This is the upright wall round a slide-out mesh pad in an oil mist collector. It holds a block of knitted stainless wire, 557 x 847 and 100 high, and keeps the air from leaving the block sideways. There are two pads in a machine and two pieces to a pad, so 240 pieces a year.

Neighbours, from the pad's centre and from the deck it slides on:
- A flat grid, 560 x 850 and 1.5 thick, lies under the wall; another lies on top.
- Guide rails stand 282 to each side, with lips 104 above the deck.
- A handle of 8 mm rod stands on the front wall, its feet 60 to each side of the middle. The fitter pulls with about 60 N.
- At the rear, the wall meets a stop 25 high.

Oil mist wets the pad constantly, and coolant rinses it monthly.

Each pad gets two identical channels that butt in the middle of the long sides. A piece is 560 across with legs of 425, so two make a frame of 560 x 850. That needs two bends and a blank of about 1.4 m, where a frame in one piece would need 2.8 m and would have to close round the brake's tool.

The sheet is stainless steel 304, 1.5 mm thick. It is laser cut, folded, welded to the lower grid and passivated with the pad. Paint would rub off on the rails. At this thickness the inside is 557 x 847, so the mesh fills it and air has no gap to slip through.

The wall is 100 high, like the mesh. With both grids the pad comes to 103, and it slides with 1 mm under the lips and 2 mm at each side. The walls have no openings. One channel's plain face takes the handle, and the other's meets the stop.

CAD program (OpenSCAD, mm):

```openscad
// Pad frame: one of its two channels. The origin is the pad's centre, where the channels butt;
// z = 0 is the wall's lower edge, on the lower grid and so 1.5 above the deck.

$fn = 96;

SIDES = [-1, 1];
PAD_W = 560;
PAD_L = 850;
PAD_H = 100;
PAD_T = 1.5;
eps = 0.01;

w = PAD_W;
length = PAD_L / 2;
h = PAD_H;
t = PAD_T;

// A w wide area from y = -l up to y = top, its two lower corners rounded to r.
module rounded(w, l, r, top = 0) {
    hull() {
        for (s = SIDES)
            translate([s * (w / 2 - r), r - l]) circle(r);
        translate([-w / 2, r - l]) square([w, l - r + top]);
    }
}

// The section of sheet t thick, bent to the inside radius r.
module folded(w, l, t, r) {
    difference() {
        rounded(w, l, r + t);
        rounded(w - 2 * t, l - t, r, eps);
    }
}

linear_extrude(h) folded(w, length, t, t);
```
